This shaft brings a 2 kW engine's power into the oil-filled gearbox of a walking machine. A pinion slides along it to select forward, neutral or reverse. Positions in mm from the gearbox's joint, pulley side positive.
- Bearings: 15 × 35 × 11 from -45 to -34; 25 × 47 × 12 from 34 to 46.
- Oil seal for a 25 mm shaft, 46 to 53.
- Belt pulley: bore 25, keyway 8 mm, hub from 101 to 132, middle of the belt at 110.
- Pinion: 14 wide, bore 17, keyway 5 mm. It occupies 16 to 30 in forward and -21 to -7 in reverse, and must stop at 30.
- The shifting fork reaches in from one side and holds the pinion between two cheeks. Its end is hollowed to a 14.25 mm radius about the shaft's axis.
- Torque: 5 N m at work, 11 N m when the belt slips; belt pull about 250 N, tooth force on the pinion up to 650 N.
- 150 a year.

The pinion and the small bearing go on from the inner end, so the shaft steps up toward the pulley: 15, 17, 28, then 25 mm.

The 28 mm collar, from 30 to 34, does two jobs. It stops the pinion in forward gear, and the larger bearing seats against its other side. It still clears the fork's hollowed end, by 0.25 mm.

The pinion slides on 16.96 mm along a 5 mm key, whose seat runs from -28 to 28 and so guides it in every gear. A second seat, 8 by 25 mm, takes the pulley's key.

Strength is ample. At the 17 mm part, taken as 14 mm because of the key seat, 11 N m gives 20 MPa of torsion. Belt and teeth together bend it there by at most 22.4 N m / 269 mm³ = 83 MPa. Wear decides the material: 16MnCr5, turned and milled, can be case-hardened where pinion and seal run. The bearing seats are 0.01 mm oversize for a firm fit.

CAD program (FreeCAD, mm):

```python
"""Input shaft."""

import FreeCAD as App
import Part
from FreeCAD import Vector

SHAFT, SHAFT_PLAY = 15, 0.04
AXLE = 25
JOURNAL = 25.01
KEY_W = 8
KEY_FLOOR = 8.5
BOX_HALF = 34
SEAT_W = 12
SMALL_SEAT_W = 11
TOP_STAGE = 17
WHEEL_FACE = 14
SEAT_END, FREE = BOX_HALF + SEAT_W, AXLE - 0.06
SLIDER_BORE, SLIDER_STOP, SLIDER_KEY = 17, 28, (-28, 56)  # the input pinion slides from forward through neutral to reverse
SLIDER_X = TOP_STAGE - 1
SMALL_KEY = dict(width=5, floor=5.5)
BELT_X = 110
PULLEY_KEY = BELT_X - 6


def turned(*section):
    """Revolves a section, given as (diameter, z), about z."""
    points = [Vector(d / 2, 0, z) for d, z in section]
    face = Part.Face(Part.makePolygon(points + points[:1]))
    return face.revolve(Vector(0, 0, 0), Vector(0, 0, 1), 360)


def key_seat(low, length, width=KEY_W, floor=KEY_FLOOR):
    r = width / 2
    start, end = low + r, low + length - r
    a, b = Vector(floor, -r, start), Vector(floor, -r, end)
    c, d = Vector(floor, r, end), Vector(floor, r, start)
    seat = Part.Wire([
        Part.LineSegment(a, b).toShape(),
        Part.Arc(b, Vector(floor, 0, low + length), c).toShape(),
        Part.LineSegment(c, d).toShape(),
        Part.Arc(d, Vector(floor, 0, low), a).toShape(),
    ])
    return Part.Face(seat).extrude(Vector(10, 0, 0))


def stepped(*steps):
    """A shaft through (diameter, from, to), its ends chamfered."""
    points = [p for d, low, high in steps for p in ((d, low), (d, high))]
    (first, start), (last, end) = points[0], points[-1]
    return turned((0, start), (first - 2, start), (first, start + 1), *points[1:-1], (last, end - 1), (last - 2, end), (0, end))


stop = SLIDER_X + WHEEL_FACE
shaft = stepped(
    (SHAFT + 0.01, -BOX_HALF - SMALL_SEAT_W, -BOX_HALF),
    (SLIDER_BORE - SHAFT_PLAY, -BOX_HALF, stop),
    (SLIDER_STOP, stop, BOX_HALF),
    (JOURNAL, BOX_HALF, SEAT_END),
    (FREE, SEAT_END, BELT_X + 23),
)
shaft = shaft.cut(key_seat(*SLIDER_KEY, **SMALL_KEY))
shaft = shaft.cut(key_seat(PULLEY_KEY, 25))

result = shaft
Part.show(result)
```
